The whole 14 kg gear motor hangs from this flange, which also closes the gearbox and holds the outer shaft bearing. Distances run outwards from the gearbox's seat.

- Gearbox: 82 mm bore below zero, four M6 threads on a 96 mm circle at 45 degrees. The joint must hold oil.
- Bearing: 47 mm outside, from 12 to 24 mm, with a 0.5 mm shim and 0.04 mm of play beyond it.
- Shaft: 22 mm where a 22 × 35 × 7 mm lip seal runs, from 31.5 to 38.5 mm.
- Carriage plate: against a face at 36 mm, with an 80 mm bore and four M6 screws on a 100 mm circle at 0 degrees, coming from the plate's side.

The bearing load peaks at 2.6 kN and the output torque at 45 Nm, both reversing. Expect oil mist and 40 °C. We build 2,000 a year.

Both mounting faces, both spigots and the bearing seat have to run true to one axis, so this is a turned part. Casting it in A356 with the disc up saves cutting a 140 mm billet down to an 88 mm barrel.

Four lobes, 15 mm wide at the seat, carry the gearbox screws down the barrel, which is lighter than a full 112 mm cylinder. The screw heads lie in wells 7 mm deep, so the carriage plate sits flat over them. The carriage's own screws go into M6 threads through the 10 mm disc, because the barrel leaves no room for nuts behind it.

The inner spigot is 81.97 mm across and 9 mm long, with a groove for a 2 mm O-ring. The outer one is 79.97 mm and stands 3 mm proud. Bearing and seal each get a 0.8 mm lead-in, and a 31 mm throat between them forms both shoulders.

The model, in FreeCAD:

```python
"""Output flange. Z runs outwards along the shaft, with the gearbox's seat at z = 40: take off 40 to get the brief's distances."""

import math
import FreeCAD as App
import Part
from FreeCAD import Vector

SLIP = 0.03  # play of a spigot, on the diameter
EDGE_BREAK = 0.4  # on the machined rims that a hand meets
RING_SINK, RING_GROOVE_W = 3.1, 2.7  # groove of a 2 mm O-ring, under the bore's diameter: squeezed 22%, filled 75%
CLEAR = {3: 3.4, 4: 4.5, 5: 5.5, 6: 6.6}
SEAT_FACE = 40
OPENING_D = 82
SEAT_SCREW_CIRCLE = 96
OUT_FLANGE_D, OUT_FLANGE_BACK, OUT_FLANGE_FACE = 140, 66, 76
OUT_SPIGOT_D, OUT_SPIGOT_END, OUT_THREAD, OUT_HOLE_CIRCLE = 80, 79, 6, 100
BARREL_D, LOBE_D, INNER_SPIGOT_END, OUT_RING_Y, OUT_SCREW_Y, OUT_WELL_D = 88, 15, 31, 35.5, 69, 11
B6005 = (25, 47, 12)
SEAL = (22, 35, 7)
FAR_BEARING_Y = 52
SHIM, END_PLAY = 0.5, 0.04  # the shim is picked from DIN 988 to measure, so that it leaves this play
Z = Vector(0, 0, 1)


def polar(radius, degrees):
    return radius * math.cos(math.radians(degrees)), radius * math.sin(math.radians(degrees))


def circle_of(diameter, count, start=0):
    return [polar(diameter / 2, start + 360 * k / count) for k in range(count)]


def broken(corners):
    """Corners (diameter, z) or (diameter, z, chamfer) of a turned outline, as plain points (diameter, z)."""
    points = []
    for k, (d, z, *cut) in enumerate(corners):
        for other in (corners[k - 1], corners[(k + 1) % len(corners)]) if cut else ():
            part = cut[0] / math.hypot((other[0] - d) / 2, other[1] - z)
            points.append((d + (other[0] - d) * part, z + (other[1] - z) * part))
        points += [] if cut else [(d, z)]
    return points


def half_section(corners):
    """The face to revolve about Z, with chamfered corners."""
    points = [Vector(d / 2, 0, z) for d, z in broken(corners)]
    return Part.Face(Part.makePolygon(points + points[:1]))


SEAT_SCREWS = circle_of(SEAT_SCREW_CIRCLE, 4, 45)
OUT_HOLES = circle_of(OUT_HOLE_CIRCLE, 4)
FAR_SHOULDER = FAR_BEARING_Y + B6005[2] + SHIM + END_PLAY
OUT_SEAL_Y = OUT_SPIGOT_END - SEAL[2] - 0.5
OUT_FLOOR, OUT_THROAT, LEAD_IN = FAR_BEARING_Y - 3, 31, 0.8
OUT_SEAL_BORE = [(SEAL[1] + 2 * LEAD_IN, OUT_SPIGOT_END), (SEAL[1], OUT_SPIGOT_END - LEAD_IN), (SEAL[1], OUT_SEAL_Y), (OUT_THROAT, OUT_SEAL_Y)]
OUT_BEARING_BORE = [(B6005[1] + 2 * LEAD_IN, OUT_FLOOR), (B6005[1], OUT_FLOOR + LEAD_IN), (B6005[1], FAR_SHOULDER), (OUT_THROAT, FAR_SHOULDER)]


def screw_lobe():
    """A lobe on the +X side of the barrel, with 1.5 degrees of draft towards the seat."""
    top = OUT_FLANGE_BACK + 1
    height = top - SEAT_FACE
    wide = (LOBE_D + 1.4) / 2
    narrow = wide - height * math.tan(math.radians(1.5))
    centre = Vector(SEAT_SCREW_CIRCLE / 2, 0, SEAT_FACE)
    nose = Part.makeCone(narrow, wide, height, centre, Z, 180).rotated(centre, Z, -90)
    start = BARREL_D / 2 - 2  # inside the barrel
    corners = [Vector(start, y, z) for y, z in ((-narrow, SEAT_FACE), (narrow, SEAT_FACE), (wide, top), (-wide, top))]
    neck = Part.Face(Part.makePolygon(corners + corners[:1])).extrude(Vector(centre.x - start, 0, 0))
    return neck.fuse(nose).removeSplitter()


pilot, spigot = OPENING_D - SLIP, OUT_SPIGOT_D - SLIP
groove_d = OPENING_D - RING_SINK
groove_start, groove_end = OUT_RING_Y - RING_GROOVE_W / 2, OUT_RING_Y + RING_GROOVE_W / 2

# Disc and barrel, with the bores and the O-ring's groove
flange = half_section([
    *OUT_SEAL_BORE,
    *OUT_BEARING_BORE[::-1],
    (58, OUT_FLOOR),
    (68, INNER_SPIGOT_END),
    (pilot, INNER_SPIGOT_END, LEAD_IN),
    (pilot, groove_start),
    (groove_d, groove_start),
    (groove_d, groove_end),
    (pilot, groove_end),
    (pilot, SEAT_FACE),
    (BARREL_D, SEAT_FACE),
    (BARREL_D + 1.4, OUT_FLANGE_BACK),
    (OUT_FLANGE_D, OUT_FLANGE_BACK, EDGE_BREAK),
    (OUT_FLANGE_D, OUT_FLANGE_FACE, LEAD_IN),
    (spigot, OUT_FLANGE_FACE),
    (spigot, OUT_SPIGOT_END, LEAD_IN),
]).revolve(Vector(0, 0, 0), Z, 360)

cast_corners = [
    e for e in flange.Edges if isinstance(e.Curve, Part.Circle)
    for d, z in ((58, OUT_FLOOR), (BARREL_D + 1.4, OUT_FLANGE_BACK))
    if abs(2 * e.Curve.Radius - d) + abs(e.Curve.Center.z - z) < 0.01
]
flange = flange.makeFillet(3, cast_corners)

# Four screw lobes
lobe = screw_lobe()
flange = flange.multiFuse([lobe.rotated(Vector(0, 0, 0), Z, 45 + 90 * k) for k in range(4)]).removeSplitter()

holes = []
for x, y in SEAT_SCREWS:
    holes.append(Part.makeCylinder(CLEAR[6] / 2, OUT_FLANGE_FACE - SEAT_FACE + 2, Vector(x, y, SEAT_FACE - 1)))
    holes.append(Part.makeCylinder(OUT_WELL_D / 2, OUT_FLANGE_FACE - OUT_SCREW_Y + 1, Vector(x, y, OUT_SCREW_Y)))
for x, y in OUT_HOLES:  # tapped M6 for the carriage's screws, as the barrel leaves no room for nuts
    holes.append(Part.makeCylinder(OUT_THREAD / 2, OUT_FLANGE_FACE - OUT_FLANGE_BACK + 3, Vector(x, y, OUT_FLANGE_BACK - 2)))
for hole in holes:
    flange = flange.cut(hole)

mouths = [
    e for e in flange.Edges
    if isinstance(e.Curve, Part.Circle) and e.Curve.Radius < OUT_WELL_D
    and abs(e.BoundBox.ZMin - OUT_FLANGE_FACE) < 0.1 and abs(e.BoundBox.ZMax - OUT_FLANGE_FACE) < 0.1
]
flange = flange.makeChamfer(EDGE_BREAK, mouths)

result = flange
Part.show(result)
```
